- The part an operator pushes to grip glass, and pulls to let go.
- Slides 14 mm on a 21.92 mm brass stem. Datum: the sleeve's inner end, at suction.
- The stem has rings of 2 mm holes at 15 mm (cups) and 28 mm (reservoir). At suction they must connect; slid out, the cups open to air and the reservoir stays shut.
- The stem's surface is broken by a lock groove from about 47.7 mm; no seal may run over it.
- Seals: 22 x 2.5 mm O-rings.
- A locking plunger, M10x1 with 10 mm of thread, points at the axis at 51 mm.
- A ring magnet, 42 x 34 x 4 mm, sits at the inner end for a position sensor.
- Fixed stops, 94 mm apart, meet it at both ends of its travel. Vacuum 0.8 bar, gloved hands, 150 a year.

Three O-rings do the switching, at 6, 11 and 32 mm. At suction the second and third enclose both rings of holes, which a 25 mm gallery between them connects. Slid out, the second passes the cups' holes and shuts them off. Then the first passes, and they vent past the sleeve's end. The third stops at 46 mm, short of the lock groove.

The grooves are 26.1 mm across, which squeezes the cord by 16%. Bore and grooves are turned in one chucking, so they run true.

The body is 43 mm across because the plunger's 10 mm thread needs the 10.5 mm wall. Two 46 mm rims give gloved fingers a hold. A 33.9 mm seat centres the magnet. The material is 6061, light and quick to turn, powder coated red outside with the bore and the plunger's thread plugged and the magnet's seat masked: 0.06 mm of powder a side would bring the seat to 34.02 mm, too big for the magnet.

The part in FreeCAD (millimetres):

```python
"""Valve sleeve. Against the inner stop its gallery joins cups and reservoir; midway two O-rings shut the cups in; against the outer stop it vents them."""

import FreeCAD as App
import Part
from FreeCAD import Vector

M10_FINE_D = 10
SLEEVE_D, SLEEVE_RIM_D, SLEEVE_RIM, SLEEVE_L, SLEEVE_NECK_D, SLEEVE_NECK = 43, 46, 12, 80, 36, 10
SLEEVE_BORE = 22
GALLERY_D = 25
GALLERY = (14, 29)
SEAL_ZS, SEAL_GROOVE_D, SEAL_GROOVE_W = (6, 11, 32), 26.1, 3.15  # 22 x 2.5 O-rings squeezed 16 %; they stop short of the lock groove
MAGNET_BORE = 34
MAGNET_T = 4
LOCK_Z = 51
RIGHT = Vector(1, 0, 0)


def half_section(points):
    corners = [Vector(x, 0, z) for x, z in dict.fromkeys(points)]
    return Part.Face(Part.makePolygon(corners + corners[:1]))


def turned(points):
    return half_section(points).revolve(Vector(0, 0, 0), Vector(0, 0, 1), 360)


def shaft(d, z0, z1, lead=(0, 0)):
    """A cylinder, with a chamfer at either end."""
    r, (a, b) = d / 2, lead
    return turned([(0, z0), (r - a, z0), (r, z0 + a), (r, z1 - b), (r - b, z1), (0, z1)])


def bore(d, z0, z1, lead=(0, 0)):
    """A flat-ended hole, with a lead-in at either end."""
    r, (a, b) = d / 2, lead
    return turned([(0, z0), (r + a, z0), (r, z0 + a), (r, z1 - b), (r + b, z1), (0, z1)])


shoulder = SLEEVE_L - SLEEVE_NECK
flare = (SLEEVE_RIM_D - SLEEVE_D) / 2
sleeve = shaft(MAGNET_BORE - 0.1, 0, MAGNET_T, (0.5, 0)).multiFuse([
    shaft(SLEEVE_RIM_D, MAGNET_T, MAGNET_T + SLEEVE_RIM, (flare, 0)),
    shaft(SLEEVE_D, MAGNET_T + SLEEVE_RIM, shoulder - SLEEVE_RIM),
    shaft(SLEEVE_RIM_D, shoulder - SLEEVE_RIM, shoulder, (0, 3)),
    shaft(SLEEVE_NECK_D, shoulder, SLEEVE_L, (0, 1)),
]).removeSplitter()
sleeve = sleeve.cut(bore(SLEEVE_BORE, 0, SLEEVE_L, (2, 1)))
sleeve = sleeve.cut(bore(GALLERY_D, *GALLERY))
for z in SEAL_ZS:
    sleeve = sleeve.cut(bore(SEAL_GROOVE_D, z - SEAL_GROOVE_W / 2, z + SEAL_GROOVE_W / 2))
sleeve = sleeve.cut(Part.makeCylinder(M10_FINE_D / 2, SLEEVE_D / 2 + 1, Vector(0, 0, LOCK_Z), RIGHT))

result = sleeve
Part.show(result)
```
